The elbow drive of a robot arm needs a housing that also carries the forearm tube. Datum: the drive's axis is z, the back of its flange z = 0, with the output toward +z; x runs along the forearm.

- Drive: 110 mm flange, twelve M4 on a 102 mm circle turned by 35°, with 8 mm of thread needed, and a 3 mm dowel on the same circle at 50°. Behind it are a 70 mm motor case with 2 mm leads along it, and an 86 mm board, 72 mm across its flats, which face -55° and 125°; its plugs reach z -71.
- Next link: 122 mm across, from z 8.5.
- Tube: bore 81, outside 88, axis at y -46, z -31, end at x 95. Its seat is 36 mm deep, with eight M4 and a 3 mm pin 18 mm in; the pin is on the -z side, midway between two of the M4.
- Cap: 122 mm across at z -68, 7 mm hollow, spigot 111.9 mm, two M3 standoffs at 41 mm radius, which pass the board's flats at -45° and 135°.

Wires pass into the tube, held by a rubber grip for a 30 mm hole. Peak torque is 200 N m. One a year.

The drive goes in from one end and is wired from the other, so the barrel is open at both, with a ledge between.

The ledge is 10 mm thick, which gives the M4 screws their 8 mm of thread. A 110 mm seat in front of it centres the flange. The ledge's bore is 76 mm, so 3 mm remain round the motor case for the 2 mm leads. Behind it the barrel is 112 mm inside, with room for the board and a 5 mm wall that takes the cap. The cap's standoffs screw into the ledge.

The neck slants to the tube's axis, 46 mm off the drive's. It ends in a spigot of 80.95 mm, bonded in the tube with 0.05 mm of play. Its wall is 6.5 mm, and at 200 N m it carries about 9 MPa through the screw holes.

Bores of 68 and 30 mm lead the wires from the barrel into the tube. The piece is milled from 6061 billet, drilled radially in a jig, and anodised.

The model, in build123d:

```python
"""Elbow housing. Here z = 0 is the height of the tube's axis; the back of the drive's flange, the brief's datum, is at z = 31."""

import math
from types import SimpleNamespace as Sizes
from build123d import *

UPPER_Y = 91  # the upper arm stands so far beside the arm's first, upright axis
J4_X = 52
FORE_Y, FORE_RISE = 17, 46  # the forearm passes over the elbow's axis
FIT = 0.04  # play of a pilot, taken off the shaft
BOND = 0.05  # glue line on diameter
EDGE = 0.5  # lead-in chamfer
CONTACT_30 = Sizes(amps=30, pin=3.5, hole=2.5, pad=4.6, wire="1 to 4", d=5.5, high=12, exit=9, reach=4, pitch=7)
CONTACT_15 = Sizes(amps=15, pin=2, hole=1.7, pad=3.2, wire="0.5 to 1.5", d=3.6, high=8, exit=6, reach=3, pitch=4.5)
BOARD_86 = Sizes(d=86, flats=72, edge=41, contact=CONTACT_30, motor_x=-32, thermistor=(-34.5, 14.5))
BOARD_64 = Sizes(d=64, flats=54, edge=31, contact=CONTACT_15, motor_x=-24.5, thermistor=(-18.5, 17.5))
LARGE = Sizes(name=25, journal=25, seat=28, collar=32, tail=24, bore=19, bearing="6805", bearing_d=37, bearing_w=7, inner_d=28.8,
              sleeve=17, sleeve_bore=14, boss=46, pole_d=34, lead=2, grommet=10, harness=2.8, press=0.04, seal_d=42, ties=(16, 12), board=BOARD_86,
              steady=Sizes(bearing="6703", journal=17, bearing_d=23, bearing_w=4, inner_d=19))
SMALL = Sizes(name=15, journal=15, seat=17, collar=20, tail=14, bore=11, bearing="6802", bearing_d=24, bearing_w=5, inner_d=17.9,
              sleeve=10, sleeve_bore=8, boss=32, pole_d=24, lead=1.4, grommet=8, harness=2, press=0.03, seal_d=26, ties=(12, 8), board=BOARD_64,
              steady=Sizes(bearing="6700", journal=10, bearing_d=15, bearing_w=4, inner_d=11.8))
BRAKE_70 = Sizes(d=70, long=15, screw_r=31, coil=(23.5, 27), torque=2, shaft=LARGE)
BRAKE_50 = Sizes(d=50, long=15, screw_r=21, coil=(11.5, 16.5), torque=0.6, shaft=SMALL)
SEAL_W = 4
FLEX_ROOM = 0.5
READER_POST = 7
READER_T = 2
BOARD_POST = 6
READER_CHIP = (2, 3, 0.6)
ENCODER_GAP, POLE_TRAVEL = 0.4, 0.5  # the gap is set on each cartridge: a pole ring slides so far each way before it is bonded, and the parts add up to 0.46
POLE_FACE = READER_CHIP[2] + ENCODER_GAP
SPRING_T = 1
SLEEVE_GRIP = 5
DOWEL, DOWEL_LONG, DOWEL_HOLE = 3, 10, 3.2  # one pin clocks each cartridge, and one the link on its output


def cartridge(**given):
    """A joint size, with the heights that follow from its parts."""
    j = Sizes(**given)
    j.shaft = j.brake.shaft
    j.pilot = j.d - FIT * math.ceil(j.d / 100)  # gear and motor flange slide into a bore of the nominal size
    j.cam = j.high - 1 - j.cam_w  # underside of the wave generator
    j.lid = j.cam - 0.5 - SEAL_W  # underside of the motor's lid and its seal
    j.nose_d = j.tube_d - 2 * (j.tube_wall + FLEX_ROOM)
    j.stack_top = j.lid - 0.5 - j.coil
    j.stack_low = j.stack_top - j.stack
    j.floor = j.stack_low - j.coil - 2  # the rear bearing's front face
    j.rear = j.floor - j.shaft.bearing_w - 2
    j.brake_back = j.rear - j.brake.long
    j.reader = j.brake_back - READER_POST
    j.sleeve_end = j.reader + POLE_FACE - POLE_TRAVEL
    j.board = j.reader - READER_T - BOARD_POST
    j.steady = j.brake_back - 3  # underside of the sleeve's bearing
    j.tail_end = j.steady + j.shaft.steady.bearing_w + 1
    j.front = j.high + 1  # underside of the front bearing
    j.sleeve_top = j.front + j.shaft.bearing_w + SPRING_T + 0.5 + SLEEVE_GRIP
    j.face = j.high + j.hub  # the next link's web lies here
    j.rim = j.race + j.m + 1  # a shell ends here, past the screws' heads
    j.ledge_back = -j.flange - j.ledge
    j.grommet_long = int((j.case_d - j.motor_d) / 2) - 1
    j.lead_z = j.stack_low - j.coil / 2 - 1
    j.tie_r = min(j.pcd / 2, j.d / 2 - 4.5)
    j.brim_r = min(j.pcd / 2 - j.m, j.tie_r - 3)
    return j


S25 = cartridge(name=25, ratio=100, d=110, pcd=102, count=12, m=4, brim=3, race=22, high=34, spline_d=85, spline_w=10, spline_pcd=77,
                tube_d=63, tube_wall=0.6, cam_w=9, motor_d=58, stack=30, gap_d=38, coil=5, case_d=70, flange=5, hub=4, web=7, ledge=10,
                brake=BRAKE_70, flange_screw=35, spline_screw=30, gear_nm=87, tilt_nm=258, motor_nm=1.5, rated=120, peak=200, speed=225)
S17 = cartridge(name=17, ratio=100, d=80, pcd=74, count=12, m=3, brim=3, race=17.5, high=26.5, spline_d=60, spline_w=7, spline_pcd=54,
                tube_d=43, tube_wall=0.5, cam_w=6.5, motor_d=39, stack=24, gap_d=26, coil=4, case_d=50, flange=4, hub=3, web=4.5, ledge=9,
                brake=BRAKE_50, flange_screw=30, spline_screw=20, gear_nm=31, tilt_nm=124, motor_nm=0.5, rated=38, peak=70, speed=225)
S14 = cartridge(name=14, ratio=100, d=70, pcd=64, count=8, m=3, brim=2.5, race=16.5, high=23.5, spline_d=50, spline_w=6.5, spline_pcd=44,
                tube_d=36, tube_wall=0.5, cam_w=6, motor_d=32, stack=20, gap_d=23, coil=3.5, case_d=50, flange=4, hub=3, web=4.5, ledge=12,
                brake=BRAKE_50, flange_screw=30, spline_screw=20, gear_nm=10, tilt_nm=74, motor_nm=0.3, rated=10, peak=36, speed=225)
COLLAR_25 = Sizes(joint=S25, d=118, shoulder=40, spigot=106, long=20, bore=92, screw_at=11, count=12, m=4, pin=(6, 12))
COLLAR_17 = Sizes(joint=S17, d=85, shoulder=32, spigot=75, long=14, bore=62, screw_at=6.5, count=6, m=4, pin=(5, 10))
COLLAR_PINS = (0, 120, 180, 240)  # spring pins take up the play that the radial screws leave, and fit one way only
TUBE_PIN = (DOWEL, DOWEL_LONG)  # clocks a tube's end, which is bonded on its spigot
FORE_TUBE = Sizes(d=88, bore=81, long=408, seats=(36, 26), count=8, m=4)
BAND_T = 1.5
CAP_122 = Sizes(d=122, high=11, corner=8, bore=112, screw_r=41, ring=(108, 2))
HEAD_CAP = Sizes(d=76, high=20, corner=15, bore=68, spigot=16, screw_at=5, ring=(65, 1.5))
CARRIER = Sizes(cap=CAP_122, ends=(-34.5, 35), blend=7, joint=S25, seat=-38, turn=0, cap_turn=-45, collar=COLLAR_25, mouth=129,
                rows=[(0, 13, 44, 22, 3), (28, 26, 48, 24, 3), (54, 38, 51, 29, 3), (80, 47, 54, 43, 2.4), (106, J4_X, 58.5, 58.5, 2)],
                pockets=[(88, 50, 0, 92), (64, 46, 0, 72), (16, 30, 15, 40)])
ELBOW = Sizes(cap=CAP_122, ends=(-37, 39), blend=7, joint=S25, seat=CARRIER.seat + UPPER_Y - FORE_Y, turn=35, cap_turn=-45, tube=FORE_TUBE, mouth=95,
              rows=[(0, -13, 45, 25, 3), (24, -22, 47, 27, 3), (46, -33, 46, 32, 2.6), (70, -43, 45.5, 41, 2.1), (95, -FORE_RISE, 45.5, 45.5, 2)],
              pockets=[(68, -FORE_RISE, 0, 72), (30, -28, 0, 36)])
HEAD = Sizes(cap=HEAD_CAP, ends=(-85, 66), blend=6, joint=S14, seat=45.5, turn=90, collar=COLLAR_17, mouth=58.5, waist=60, room=10,
             rows=[(0, 0, 33, 41, 2), (16, 0, 35, 42, 2), (32, 0, 40, 43.5, 2), (47, 0, 44.5, 44.5, 2)],
             pockets=[(58, 0, 0, 12)])
UP, DOWN = (Align.CENTER, Align.CENTER, Align.MIN), (Align.CENTER, Align.CENTER, Align.MAX)


def half_section(*corners):
    """A section to revolve about z. A corner is (r, z), or (r, z, size) with a chamfer, or a radius if the size is negative."""
    with BuildSketch(Plane.XZ) as section:
        with BuildLine():
            Polyline(*[c[:2] for c in corners], close=True)
        make_face()
        for r, z, size in (c for c in corners if len(c) == 3):
            corner = section.vertices().sort_by_distance((r, z, 0))[0]
            chamfer(corner, size) if size > 0 else fillet(corner, -size)
    return section.sketch


def circle(r, z, count, start=0, down=False):
    """Places on a bolt circle, looking up or down."""
    return [Rot(0, 0, start + 360 * k / count) * Pos(r, 0, z) * Rot(180 * down, 0, 0) for k in range(count)]


def around(d, z, count):
    """Places round a tube, looking outward."""
    return [place * Rot(0, 90, 0) for place in circle(d / 2, z, count, 180 / count)]


def outward(d, z, turns=(0,)):
    """Likewise, at those angles."""
    return [circle(d / 2, z, 1, turn)[0] * Rot(0, 90, 0) for turn in turns]


def holes(places, d, depth):
    with Locations(*places):
        Cylinder(d / 2, depth, align=DOWN, mode=Mode.SUBTRACT)


def side_holes(places, d, depth):
    """Holes that start on a round or sloping face."""
    holes([place * Pos(0, 0, 1) for place in places], d, depth + 1)


def rod(d, long, *places):
    with Locations(*places or [Pos()]):
        Cylinder(d / 2, long, align=UP)


def flange_circle(j, z, turn=0):
    return circle(j.pcd / 2, z, j.count, turn)


def flange_pin(j, z, turn=0):
    return circle(j.pcd / 2, z, 1, turn + 180 / j.count)


def ledge_holes(j, z, turn=0, deeper=0):
    holes(flange_circle(j, z, turn), j.m, j.ledge + deeper)
    holes(flange_pin(j, z, turn), DOWEL_HOLE, j.ledge + deeper)


def neck_section(x, y, half_y, half_z, full):
    """2 is an ellipse; a greater fullness squares it."""
    with BuildSketch(Plane.YZ.offset(x)) as section:
        if half_y == half_z:
            with Locations((y, 0)):
                Circle(half_y)
        else:
            ways = [(math.cos(a), math.sin(a)) for a in (math.radians(15 * k) for k in range(24))]
            sizes = [(abs(c) ** full + abs(s) ** full) ** (-1 / full) for c, s in ways]
            with BuildLine():
                Spline(*[(y + half_y * c * f, half_z * s * f) for (c, s), f in zip(ways, sizes)], periodic=True)
            make_face()
    return section.sketch


def skin(k):
    """The barrel, and the neck blended into it."""
    r, (low, high) = k.cap.d / 2, k.ends
    with Locations((0, 0, low)):
        Cylinder(r, high - low, align=UP, rotation=(0, 0, 180))
    loft([neck_section(*row) for row in k.rows])
    on_barrel = lambda edge: all(abs(math.hypot((edge @ t).X, (edge @ t).Y) - r) < 0.01 for t in (0, 0.3, 0.5, 1))
    fillet(edges().filter_by(GeomType.BSPLINE).filter_by(on_barrel), k.blend)


def mouth(k):
    """The neck's end face, looking outward."""
    return Pos(k.mouth, k.rows[-1][1], 0) * Rot(0, 90, 0)


def socket_d(k):
    return 2 * k.rows[-1][2] - (0 if k is HEAD else 2 * BAND_T)


def neck_pins(k):
    places = outward(k.tube.bore, k.tube.seats[0] / 2) if hasattr(k, "tube") else outward(socket_d(k), -k.collar.screw_at, COLLAR_PINS)
    return [mouth(k) * place for place in places]


def spigot(k):
    """The neck ends in a spigot for a tube."""
    t, d, long = k.tube, k.tube.bore - BOND, k.tube.seats[0]
    rod(d, long - 1, mouth(k))
    with Locations(mouth(k) * Pos(0, 0, long - 1)):
        Cone(d / 2, d / 2 - 1, 1, align=UP)
    side_holes([mouth(k) * place for place in around(d, long / 2, t.count)], t.m, (d - k.pockets[0][0]) / 2 + 0.5)
    side_holes(neck_pins(k), TUBE_PIN[0], (d - k.pockets[0][0]) / 2 + 0.5)


def neck_pockets(k):
    for d, y, z, floor in k.pockets:
        holes([Pos(floor, y, z) * Rot(0, -90, 0)], d, 2 * k.mouth)


def stepped_bore(*steps):
    """Cuts the barrel's inside: corners (diameter, z) from the low end to the high one; both mouths get a lead-in."""
    (first, low), (last, high) = steps[0], steps[-1]
    corners = [(first / 2 + 1, low), (first / 2, low + 1), *[(d / 2, z) for d, z in steps[1:-1]], (last / 2, high - EDGE), (last / 2 + EDGE, high)]
    revolve(half_section((0, low), *corners, (0, high)), Axis.Z, mode=Mode.SUBTRACT)


def ledge_bore(k):
    """The motor's leads pass between it and the cartridge."""
    return k.joint.case_d + (8 if k is HEAD else 6)


def motor_room(k, *seam):
    """A ledge for the cartridge's flange, with the room for its boards behind it."""
    j, top = k.joint, k.seat - k.joint.flange
    stepped_bore((k.cap.bore, k.ends[0]), (k.cap.bore, top - j.ledge), (ledge_bore(k), top - j.ledge), (ledge_bore(k), top), (j.d, top), *seam or [(j.d, k.ends[1])])
    ledge_holes(j, top, k.turn)


def ledge_pillars(k):
    return circle(k.cap.screw_r, k.seat + k.joint.ledge_back, 2, k.cap_turn, down=True)


with BuildPart() as housing:
    skin(ELBOW)
    spigot(ELBOW)
    motor_room(ELBOW)
    holes(ledge_pillars(ELBOW), 3, ELBOW.joint.ledge)
    neck_pockets(ELBOW)

result = housing.part
```
